Service staff reach the wiring in a vehicle's tower through an opening on each side. This part closes one.

- Opening: 253 × 588 mm with 2 mm corner radii, in sheet 2.5 mm thick. The outside should end up flush.
- Behind each corner a steel lug lies against the sheet's inner face, with an M6 thread 15 mm from both edges of the opening. The lug reaches 12 mm past the thread along the short side and 12 mm to each side of it.
- 22.5 mm are free behind the outer face, as far as the nearest cable.
- It must not drum or bow when someone leans on it, and must come off with one hand tool.
- Indoors, coated; the same part fits left and right. 80 a year.

A flush face in 2.5 mm sheet calls for a panel of the same thickness resting on the lugs. I cut it from S235 at 250 × 585 mm, which leaves 1.5 mm all round for coating and welding error.

A flat plate this long would drum, so each edge gets a 14 mm flange folded inward, well inside the 22.5 mm available. The flanges stop 30 mm from the corners, because the lugs sit there. A 3 mm relief past each bend's end keeps the sheet from tearing.

Four 6.6 mm holes match the M6 threads. The panel is symmetrical, so one part serves both sides.

The part in CadQuery (millimetres):

```python
"""Side panel."""

import cadquery as cq

SKIN = 2.5
SKIN_R = 2.5
PANEL_GAP, PANEL_DEPTH, PANEL_INSET = 1.5, 14, 15
SIDE_PANEL = (253, 588)
LUG_END = 12
CLEAR = {3: 3.4, 4: 4.5, 5: 5.5, 6: 6.6, 8: 9, 10: 11, 12: 13.5}
Z = cq.Vector(0, 0, 1)


def folded(plane, depth, root, t=SKIN, r=SKIN_R):
    """The section of a bent sheet."""
    return (
        cq.Workplane(plane)
        .moveTo(0, depth)
        .lineTo(0, r + t)
        .tangentArcPoint((r + t, 0), relative=False)
        .lineTo(root, 0)
        .lineTo(root, t)
        .lineTo(r + t, t)
        .tangentArcPoint((t, r + t), relative=False)
        .lineTo(t, depth)
        .close()
    )


def pan(blank, edges):
    """A panel with its face on z = 0 and a flange along each edge; edges run anticlockwise, with a relief at each end."""
    root, relief = SKIN + SKIN_R + 2, 3  # the notches keep the bends from tearing
    panel = blank
    for a, b in edges:
        way = cq.Vector(*b, 0) - cq.Vector(*a, 0)
        start = cq.Plane(origin=(*a, 0), xDir=Z.cross(way), normal=way)
        notch = (
            cq.Workplane(start)
            .workplane(offset=-relief)
            .rect(2 * root, 4 * SKIN)
            .extrude(way.Length + 2 * relief)
        )
        flange = folded(start, PANEL_DEPTH, root).extrude(way.Length)
        panel = panel.cut(notch).union(flange)
    return panel


def plain_pan(opening, inset=PANEL_INSET):
    """A rectangular panel for an opening; its flanges stop short of the lugs in the corners."""
    x, y = (size / 2 - PANEL_GAP for size in opening)
    short = inset + LUG_END + 3
    blank = cq.Workplane("XY").rect(2 * x, 2 * y).extrude(SKIN).edges("|Z").fillet(1.5)
    return pan(
        blank,
        [
            ((short - x, -y), (x - short, -y)),
            ((x, short - y), (x, y - short)),
            ((x - short, y), (short - x, y)),
            ((-x, y - short), (-x, short - y)),
        ],
    )


result = (
    plain_pan(SIDE_PANEL)
    .faces("<Z")
    .workplane(origin=(0, 0, 0))
    .rarray(SIDE_PANEL[0] - 2 * PANEL_INSET, SIDE_PANEL[1] - 2 * PANEL_INSET, 2, 2)
    .hole(CLEAR[6])
)
```
